- Carries torque down from a planetary gear's carrier to a bevel gear, inside a tube.
- Datum: the point where the bevel gears' axes cross; sizes run upward. Another shaft, 12 mm thick, crosses there.
- Bevel gear: 9 to 24.5 mm, with an 8.2 mm square bore whose corners are rounded to 10.1 mm.
- Lower bearing, 10 × 22 × 6 mm: 24.5 to 30.5 mm, its outer ring fixed endways. It must set the gear's position.
- Upper bearing, same size: 145 to 151 mm, its outer ring pressed into a case that is lifted off for service.
- Carrier: the same square bore, from 151.5 mm up. The next shaft begins at 162 mm.
- Tube round it: 19.4 mm bore.
- 6 N m in a jam, 3,000 rpm; the gear pushes upward with about 125 N.
- 50,000 a year.

Only one bearing may locate this shaft, and it should be the one beside the bevel gear. The journal there is 10.005 mm, a light press fit, under a shoulder where the shaft grows to 12 mm. The gear's hub pushes straight on the inner ring, so this bearing takes the thrust. The upper journal is 9.99 mm and slides, so the case lifts off without a puller; its shoulder stops 1 mm short of the bearing.

Both ends are milled to an 8.1 mm square on the 10 mm round. A groove below the gear takes a 6 mm clip that keeps it on. No torque passes that groove.

The squares are the weakest sections in torsion. Counting only the 8.1 mm round inside them, 6 N m gives 16 × 6,000 / (π × 8.1³) = 57 MPa. The upper square's edges press on 9.5 mm of carrier with about 55 MPa. Heat-treated 42CrMo4 bar takes both easily.

The shaft is 154 mm long and starts at 7 mm, 1 mm clear of the crossing shaft.

The part in CadQuery (millimetres):

```python
"""Short shaft."""

import cadquery as cq

GAP = 0.2
MID = (10, 22, 6)
MID_SQUARE = 8.1
PLAY = 0.1
TIGHT, EASY = 0.005, 0.01  # a bearing is pressed on one ring at most, so that frost cannot pinch it
CLIP_D = 6
GROOVE_W = 0.75
CROSS = (35, 113)
BEVEL_SHAFT_END = 7
BEVEL_NOSE = 9
BEVEL_HUB = 24.5
CASE_Z = 280
LOWER = dict(seat=3, bearing=16)
SHORT_SHAFT_D = 12
CARRIER_Z = -LOWER["seat"] - GAP
SHAFT_Z = CASE_Z - LOWER["seat"] - 2
STUB_Z, STUB_TOP = CROSS[1] + BEVEL_HUB + MID[2], CASE_Z - LOWER["bearing"] - MID[2]

BEVEL_GROOVE = BEVEL_NOSE - GROOVE_W - PLAY
SHORT_TOP, SHORT_END = STUB_TOP - CROSS[1] - 1, SHAFT_Z - 1 - CROSS[1]
CARRIER_HUB = (16, LOWER["bearing"] - 0.5 + CARRIER_Z)  # its diameter, and how far it reaches down
SHORT_STEPS = [
    (MID[0] + TIGHT, BEVEL_SHAFT_END, STUB_Z - CROSS[1]),
    (SHORT_SHAFT_D, STUB_Z - CROSS[1], SHORT_TOP),
    (MID[0] - EASY, SHORT_TOP, SHORT_END),
]
SHORT_FLATS = [
    (MID_SQUARE, BEVEL_SHAFT_END, BEVEL_HUB + GAP),
    (MID_SQUARE, CASE_Z + CARRIER_Z - CARRIER_HUB[1] - CROSS[1], SHORT_END),
]

result = cq.Workplane("XY")
for d, z0, z1 in SHORT_STEPS:
    result = result.union(cq.Workplane("XY", origin=(0, 0, z0)).circle(d / 2).extrude(z1 - z0))

groove = cq.Workplane("XY", origin=(0, 0, BEVEL_GROOVE)).circle(10).circle(CLIP_D / 2).extrude(GROOVE_W)
result = result.cut(groove)

for width, z0, z1 in SHORT_FLATS:
    flats = cq.Workplane("XY", origin=(0, 0, z0)).rect(20, 20).rect(width, width).extrude(z1 - z0)
    result = result.cut(flats)
```
